A toy drone's rotor turns on this shaft at up to 5,000 rpm, lifting 2.9 N and driven with up to 0.06 N m; four go in each craft, 200,000 a year. With the lower face of the lower bush as datum, two sintered bronze bushes of 3 mm bore end at 0 and 22.6 mm, a plastic gear sits from 23.7 to 37.5 mm, and a propeller is stacked on it up to 57.5 mm, both with bores of 3.04 mm that have a flat 1.04 mm from the axis. The propeller must come off for replacement, a cap leaves room up to 70 mm, a lamp board limits the lower end to -5.9 mm, and the bearings get no seal against dust.

The gear and the upper bush leave 1.1 mm between them. That is enough for a shoulder 5 mm across and 0.9 mm thick, and the shoulder decides the process: heading it from 3 mm wire saves turning the whole length down from 5 mm bar.

Gear and propeller are clamped on the shoulder by an M3 nut. The rolled thread is 7.5 mm long and starts 1.5 mm below the propeller's top face, so the nut tightens before the thread ends. A milled flat, 1 mm from the axis, runs from the shoulder to the tip and drives both pieces.

Lift pulls the shaft upward. A groove of 2.3 mm root diameter under the lower bush takes a standard 0.6 mm clip, which bears on the bush. With 0.2 mm left at each end the shaft has 0.4 mm of play and cannot bind.

The shank is ground to 2.96 mm, for 0.04 mm of running clearance. The 23MnB4 is hardened first, because grit will get into open bronze bushes.

CAD program (build123d, mm):

```python
"""Rotor shaft. The nut clamps gear and propeller on the shoulder; the clip below the bushes carries the lift.

z points up; z = 0 lies 10.5 mm above the brief's datum, the lower face of the lower bush.
"""

import math
from build123d import *

DRAFT = 1
DECK_Z = 9
DECK_T = 1.6
TOWER_Z = -9
DECK_TOP = DECK_Z + DECK_T
BUSH_T = 1.5
END_PLAY = 0.2
SHAFT_D = 2.96
SHAFT_FLAT = 1
SHOULDER_D = 5
SHAFT_TOP = 53
THREAD_D = 3
THREAD_L = 7.5
GROOVE_D = 2.3
GROOVE_W = 0.7
E_CLIP_T = 0.6
GROOVE_Z = TOWER_Z - BUSH_T - END_PLAY - E_CLIP_T
SHAFT_Z, SHOULDER_Z = GROOVE_Z - 1.2, DECK_TOP + BUSH_T + END_PLAY
GEAR_Z = 13.2
Z = Vector(0, 0, 1)
SUBTRACT = Mode.SUBTRACT


def lean(height, draft=DRAFT):
    return abs(height) * math.tan(math.radians(draft))


def peg(at, d, length, way=Z, draft=0.6):
    """A pin, boss or cored hole, d across where it starts; it narrows by the draft (a negative one widens)."""
    plane = Plane(at, z_dir=way)
    return Solid.make_cone(d / 2, d / 2 - lean(length, draft), length, plane) if draft else Solid.make_cylinder(d / 2, length, plane)


def rod(at, d, length, way=Z):
    return peg(at, d, length, way, 0)


def block(x0, x1, y0, y1, z0, z1, draft=0.0, r=0.0):
    """A block of the given plan at z0, which narrows by the draft toward z1; r rounds its corners."""
    ends = []
    for z, d in ((z0, 0), (z1, lean(z1 - z0, draft))):
        rim = Wire.make_polygon([(x0 + d, y0 + d, z), (x1 - d, y0 + d, z), (x1 - d, y1 - d, z), (x0 + d, y1 - d, z)])
        ends.append(rim.fillet_2d(r - d, rim.vertices()) if r else rim)
    return Solid.make_loft(ends, ruled=True) if draft else Solid.extrude(Face(ends[0]), Z * (z1 - z0))


with BuildPart() as shaft:
    add([rod((0, 0, SHAFT_Z), SHAFT_D, SHAFT_TOP - THREAD_L - SHAFT_Z), rod((0, 0, SHAFT_TOP), THREAD_D, THREAD_L, -Z)])
    rims = shaft.edges().filter_by(GeomType.CIRCLE).sort_by(Axis.Z)
    chamfer([rims[0], rims[-1]], 0.3)
    add(rod((0, 0, SHOULDER_Z), SHOULDER_D, GEAR_Z - SHOULDER_Z))
    add(rod((0, 0, GROOVE_Z), SHOULDER_D, GROOVE_W) - rod((0, 0, GROOVE_Z), GROOVE_D, GROOVE_W), mode=SUBTRACT)
    add(block(-3, 3, SHAFT_FLAT, 3, GEAR_Z, SHAFT_TOP + 1), mode=SUBTRACT)

result = shaft.part
```
